We need a spacer between the guide blocks of a linear track and the carriage plate above. There is one per rail, so 300 a year. Take the rail's axis and the level block tops as datum.

Three blocks, each 86 wide and 140 long, follow each other at 430 mm. Each has four M12 threads, 20 deep, on a 60 mm square. The carriage plate is 30 thick and 1,040 long, centred over the middle block. M12 x 55 screws pass down through it, with their heads sunk 13 mm. The track's cover has its edge 50 mm from the rail's axis, and its screw heads stand up to 11 mm above the block tops; the plate must pass over them. On the other side of one rail, a sheet guard hangs under the plate, with its ends 47 mm from the rail's axis. The row carries up to 21 kN down or 4 kN up. At the end of travel an 80 mm rubber buffer meets the carriage, in line with the rail and with its middle 28 mm above the block tops.

Without a spacer the plate would run into the cover's screws, 11 mm above the blocks. A thickness of 20 mm leaves 9 mm of air. It also suits the screws: 17 mm of plate and 20 of spacer leave 18 mm of the 55 for the block's thread.

One bar over all three blocks is simpler than three pads, and holds them at one height. It is S235 flat bar, 90 wide, which covers the 86 mm blocks and stays 5 mm clear of the cover's edge and 2 mm clear of the guard. It is sawn to the plate's 1,040 mm. That is 20 mm past the outer blocks at each end, so bar and plate meet the buffer ahead of the blocks' wipers.

Twelve plain holes of 13.5 mm let the M12 screws through. Both broad faces are ground parallel, and the two bars of a track are ground together to one thickness, because any difference between them would strain the guides.

CAD program (CadQuery, mm):

```python
"""Riser."""

import cadquery as cq

CLEAR = {3: 3.4, 4: 4.5, 5: 5.5, 6: 6.6, 8: 9, 10: 11, 12: 13.5, 16: 17.5, 20: 22, 24: 25}
BLOCK_HOLES = 60
BLOCK_PITCH = 430
DECK_FRONT = -420
DECK_BACK = 620
RISER_W, RISER_T = 90, 20

BLOCK_SCREWS = [
    (s * BLOCK_HOLES / 2, k * BLOCK_PITCH + t * BLOCK_HOLES / 2)
    for k in (-1, 0, 1)
    for s in (-1, 1)
    for t in (-1, 1)
]

result = (
    cq.Workplane("XY")
    .box(RISER_W, DECK_BACK - DECK_FRONT, RISER_T, centered=(True, True, False))
    .faces(">Z")
    .workplane(origin=(0, 0, RISER_T))
    .pushPoints(BLOCK_SCREWS)
    .hole(CLEAR[12])
)
```
